Design the fixed pin on which a belt idler turns. It stands out from one face of an aluminium plate, held at that end only.

All distances are from that face. The plate has a reamed 12 mm through hole and is 15.9 mm thick in some places, 19 mm in others; nothing may stick out behind. The idler has two 12 × 24 × 6 ball bearings with a spacer between their inner rings, 32 mm over all, and must run from 4 to 36 mm. The inner rings measure 15.8 mm outside, with rubber seals beyond that. The idler has to slip on and off by hand for service. Another plate's edge passes 41 mm from the face.

The belt turns a right angle over the idler and loads it with up to 1.5 kN at mid-width. Make it for 1,800 a year.

A pin held at one end is sized by bending at the plate's face. There 1.5 kN × 20 mm = 30 N m acts on a 12.04 mm shank: 30,000 / 171 = 175 MPa. C45 steel takes that about twice over.

The shank is 15 mm long, so it stays inside the thinner plate, and 0.04 mm oversize, so it presses in and stays. The load always pulls the same way on the standing inner rings, so they needn't be tight: the bearing seat is 11.985 mm and the idler slides on. A collar 4 mm thick sets the idler's distance. At 15.5 mm it bears on the inner ring and misses the seal.

An E-clip in an 8 mm groove holds the other end. The tip runs only 3.2 mm past the bearings and ends at 39.2 mm, short of the passing edge. The pin is turned from bright bar, seat first, then held on that seat for the shank. Both are ground, because their fits are a few hundredths apart.

CAD program (build123d, mm):

```python
"""Roller pin."""

import math
from build123d import *

LEAD_IN = 0.5
PIN_PRESS = 0.04
BEARING_BORE = 12
BEARING_SLIP = 0.015
CLIP_GROOVE = 8
CLIP_T = 1
ROLLER_L = 32
PIN_SHANK = 15
PIN_COLLAR = (15.5, 4)
PIN_TIP = 3.2


def rounded(corners, closed=True):
    """For each corner (a, b) or (a, b, radius): where its arc starts, its middle and its end; the bare point if it is sharp."""
    points, out = [Vector(*c[:2]) for c in corners], []
    for i, (corner, p) in enumerate(zip(corners, points)):
        if len(corner) < 3 or not corner[2]:
            out.append([p])
            continue
        back, on = (points[i - 1] - p).normalized(), (points[(i + 1) % len(points)] - p).normalized()
        half = math.acos(back.dot(on)) / 2
        leg, rise = corner[2] / math.tan(half), corner[2] / math.sin(half) - corner[2]
        out.append([p + back * leg, p + (back + on).normalized() * rise, p + on * leg])
    return out


def outline(corners, *windows):
    """A face with straight sides and rounded corners."""
    def wire(corners):
        turns, edges = rounded(corners), []
        for turn, following in zip(turns, turns[1:] + turns[:1]):
            if len(turn) == 3:
                edges.append(Edge.make_three_point_arc(*turn))
            if (following[0] - turn[-1]).length > 1e-6:
                edges.append(Edge.make_line(turn[-1], following[0]))
        return Wire(edges)
    face = Face(wire(corners), [wire(w) for w in windows])
    return face if face.normal_at().Z > 0 else -face


def turned(corners, mode=Mode.ADD):
    """Revolves a half section (radius, z) about the z axis."""
    with BuildSketch(Plane.XZ) as sketch:
        add(outline(corners))
    revolve(sketch.sketch, Axis.Z, mode=mode)


def pin_section(span):
    """Half section of an idler's pin; z = 0 is the face that it is pressed into, span the width over its two bearings."""
    shank, seat, collar, groove = (BEARING_BORE + PIN_PRESS) / 2, (BEARING_BORE - BEARING_SLIP) / 2, PIN_COLLAR[0] / 2, CLIP_GROOVE / 2
    clip, tip = PIN_COLLAR[1] + span, PIN_COLLAR[1] + span + PIN_TIP
    return [(0, -PIN_SHANK), (shank - LEAD_IN, -PIN_SHANK), (shank, LEAD_IN - PIN_SHANK), (shank, 0), (collar, 0), (collar, PIN_COLLAR[1]),
            (seat, PIN_COLLAR[1]), (seat, clip), (groove, clip), (groove, clip + CLIP_T + 0.1), (seat, clip + CLIP_T + 0.1),
            (seat, tip - LEAD_IN), (seat - LEAD_IN, tip), (0, tip)]


with BuildPart() as pin:
    turned(pin_section(ROLLER_L))

result = pin.part
```
